Needed 200,000 times a year: the jaw of long-nose locking pliers that stays still, takes 400 N at its tips, grips flat, round and hexagonal work and backs a wire cutter. Measured from the jaw pivot (x rearward, y toward the palm), two 4.1 mm rivets at (−8.9, 7.6) and (8.8, 6.4) hold it between cheeks 4.86 mm apart, under a channel back whose inside falls from y = 12.3 at x = −8 to 11.1 at x = 13, with rounded corners. The other jaw meets it on a line that runs forward from the pivot and 11.4 degrees away from the palm, with teeth from 18.6 to 63.5 mm out on a pad 5 to 9.4 mm wide and a blade from 8.5 to 18.6 mm; its ear turns within 4.4 mm of the pivot, its straight rear edge must be stopped at 46 degrees open, and the tips must touch before the blade does.

Long thin tips under 400 N need a steel that hardens right through, so this is a drop forging in 42CrMo4, nickel plated. It parts in its middle plane, with 5 degrees of draft.

The tang is 4.86 mm thick and fills the channel, its top edges bevelled for the rounded corners. A notch clears the ear, and a lobe behind it stops the other jaw. Over the notch about 7.3 mm of height is left. There 12 N·m gives some 275 MPa, before draft and bevels.

The pad widens from 5 to 9.4 mm. It has 22 teeth at 1.1 mm pitch in front, for flat work, and nine at 1.8 mm in a hollow of 25 mm radius for round and hexagonal work. All run straight across, so one broach cuts them together with the anvil.

The anvil has a land 2.9 mm wide at its front and 2.6 mm at its rear, and is set back by 0.7 degrees about the pivot: 0.23 mm at its front, 0.10 mm at its rear. The tips therefore touch first.

The model, in FreeCAD:

```python
"""Fixed jaw."""

import FreeCAD as App
import Part
from FreeCAD import Vector
from math import copysign, degrees, radians, sin, sqrt, tan

TANG_RIVETS = [(-8.9, 7.6), (8.8, 6.4)]
PLATE, SIDE_PLAY = 4.76, 0.1  # the other jaw is 3/16 inch thick, and turns between the same cheeks with this play
RIVET_PLAY = 0.1
PIVOT_RIVET = (4, 3.5, 6, 1.4)
HOLE = PIVOT_RIVET[0] + RIVET_PLAY
JAW_ANGLE = 11.4
TIP, OVAL, PAD_END, CUTTER_END = -63.5, -37.5, -18.6, -8.5
FIXED_T = PLATE + SIDE_PLAY
TIP_W, PAD_TAPER, DRAFT, PAD_DRAFT = 5, 2.8, 5, 15  # width, taper and drafts
TIP_GAP, FACE_ANGLE, OVAL_R, OVAL_TOP, BROACH_W = 0.1, 3.2, 25, (-27.5, 3.45), 20
FINE_TEETH, OVAL_TEETH = (-61.7, 1.1, 22, 0.45), (-36.3, 1.8, 9, 0.65)  # first root, pitch, count, depth
ANVIL = (2.4, 45)  # width on the jaws' line, angle of the bevels; the relief makes the land wider
ANVIL_RELIEF = 0.7  # degrees about the jaw pivot: the tips meet first, and the cutter closes as the jaws flex
PAD = [(TIP - 2, -2, 0), (PAD_END, -2, 0), (PAD_END, 7.4, 5.5), (TIP - 2, 2.4, 0)]
BITE = [(TIP, -1, 0.6), (OVAL, 0.5, 5), (OVAL_TOP[0], 3, 20), (PAD_END - 1, 0.6, 0.6), (PAD_END - 0.6, -1, 0.6),
        (CUTTER_END, -1, 2), (CUTTER_END + 2, 0.8, 1)]  # the gripping side as forged, with stock for the broach
TANG_TOP, TANG_EDGE = [(13.2, 10.8, 2.5), (-2.5, 11.9, 0), (-16.5, 12.1, 1)], 1.6  # follows the channel's back, and is bevelled from that height
FIXED_JAW = [(-3.3, 4.5, 4.4), (2.5, 4.5, 4.4), (7.5, -1.5, 1.5), (13.2, 2, 4),
             *TANG_TOP, (-62.7, -10.1, 0.8)]  # tang, with the lobe that stops the open jaw

ORIGIN, Y_AXIS, Z_AXIS = Vector(0, 0, 0), Vector(0, 1, 0), Vector(0, 0, 1)


def outline(corners, inset=0, height=0):
    """A closed wire with rounded corners."""
    points = [Vector(x, y, height) for x, y, _ in corners]
    edges = []
    first = last = None
    for i, (point, (_, _, radius)) in enumerate(zip(points, corners)):
        back = (points[i - 1] - point).normalize()
        ahead = (points[(i + 1) % len(points)] - point).normalize()
        half = back.getAngle(ahead) / 2
        bisector = (back + ahead).normalize()
        shift = copysign(inset, ahead.cross(back).z)  # hollow corners move the other way, and their radius grows
        corner = point + bisector * (shift / sin(half))
        if radius:
            radius -= shift
        start = corner + back * (radius / tan(half))
        end = corner + ahead * (radius / tan(half))
        if i:
            edges.append(Part.makeLine(last, start))
        else:
            first = start
        if radius:
            middle = corner + bisector * (radius / sin(half) - radius)
            edges.append(Part.Arc(start, middle, end).toShape())
        last = end
    edges.append(Part.makeLine(last, first))
    return Part.Wire(edges)


def drafted(corners, angle):
    """An outline that rises from the forging's parting with draft."""
    height = 5
    bottom = outline(corners)
    top = outline(corners, height * tan(radians(angle)), height)
    faces = [Part.Face(bottom), Part.Face(top)]
    for low, high in zip(bottom.Edges, top.Edges):
        a, b = low.valueAt(low.FirstParameter), low.valueAt(low.LastParameter)
        c, d = high.valueAt(high.LastParameter), high.valueAt(high.FirstParameter)
        if isinstance(low.Curve, Part.Circle):
            sweep = degrees(low.LastParameter - low.FirstParameter)
            faces.append(Part.makeLine(a, d).revolve(low.Curve.Center, low.Curve.Axis, sweep))
        else:
            faces.append(Part.Face(Part.makePolygon([a, b, c, d, a])))
    return Part.makeSolid(Part.makeShell(faces))


def on_jaw(along, across, radius=0):
    """A corner given along and across the jaws' line."""
    point = App.Rotation(Z_AXIS, JAW_ANGLE).multVec(Vector(along, across, 0))
    return point.x, point.y, radius


def crest(along):
    """How far the crests of the teeth stand off the jaws' line."""
    if along <= OVAL:
        return TIP_GAP / 2 + (along - TIP) * tan(radians(FACE_ANGLE))
    return OVAL_TOP[1] - OVAL_R + sqrt(OVAL_R**2 - (along - OVAL_TOP[0]) ** 2)


def tooth_cut():
    """What the broach takes off: straight teeth, the toothed oval and the cutter's face."""
    line = [(TIP - 1, -BROACH_W), (TIP - 1, TIP_GAP / 2), (TIP, TIP_GAP / 2)]
    for first, pitch, count, depth in (FINE_TEETH, OVAL_TEETH):
        for root in (first + i * pitch for i in range(count)):
            line += [(root - depth, crest(root - depth)), (root, crest(root) + depth), (root + depth, crest(root + depth))]
    relief = tan(radians(ANVIL_RELIEF))
    cutter = [(along, -along * relief) for along in (PAD_END - 0.2, CUTTER_END + 2)]
    line += [(PAD_END - 0.6, crest(PAD_END - 0.6)), *cutter, (CUTTER_END + 2, -BROACH_W)]
    return [on_jaw(*point)[:2] for point in line]


def jaw_forging(corners, thickness):
    """The upper half of a drafted plate with a wider, tapering pad."""
    above_flank = (
        Part.makeBox(-4 * TIP, -2 * TIP, 20, Vector(2 * TIP, TIP, 0))
        .rotated(ORIGIN, Y_AXIS, -PAD_TAPER)
        .translated(Vector(TIP, 0, TIP_W / 2))
        .rotated(ORIGIN, Z_AXIS, JAW_ANGLE)
    )
    pad = drafted([on_jaw(*c) for c in PAD], PAD_DRAFT).translated(Vector(0, 0, thickness / 2)).cut(above_flank)
    plate = Part.makeBox(-3 * TIP, -TIP, thickness / 2, Vector(1.5 * TIP, TIP / 2, 0))
    return plate.fuse(pad).common(drafted([on_jaw(*c) for c in BITE] + corners, DRAFT)).removeSplitter()


def fixed_forging():
    """The tang's top edges are bevelled to lie in the corners of the channel."""
    forging = jaw_forging(FIXED_JAW, FIXED_T)
    for (x0, y0, _), (x1, y1, _) in zip(TANG_TOP, TANG_TOP[1:]):
        outward = Vector(y1 - y0, x0 - x1, 0).normalize()
        forging = forging.cut(Part.makeCylinder(50, 20, Vector(x0, y0, TANG_EDGE), outward + Z_AXIS))
    return forging


land, angle = ANVIL
run = (FIXED_T - land) / 2 / tan(radians(angle))

profile = [Vector(x, y, -6) for x, y in tooth_cut()]
teeth = Part.Face(Part.makePolygon(profile + profile[:1])).extrude(Vector(0, 0, 12))

profile = [
    Vector(PAD_END, 0, land / 2),
    Vector(PAD_END, 2 * run, FIXED_T - land / 2),
    Vector(PAD_END, 0, FIXED_T),
]
bevel = (
    Part.Face(Part.makePolygon(profile + profile[:1]))
    .extrude(Vector(CUTTER_END - PAD_END, 0, 0))
    .rotated(ORIGIN, Z_AXIS, JAW_ANGLE)
)
holes = [Part.makeCylinder(HOLE / 2, 12, Vector(x, y, -6)) for x, y in TANG_RIVETS]

upper = fixed_forging().cut(teeth).cut(bevel)
result = upper.fuse(upper.mirror(ORIGIN, Z_AXIS)).removeSplitter().cut(holes)
Part.show(result)
```
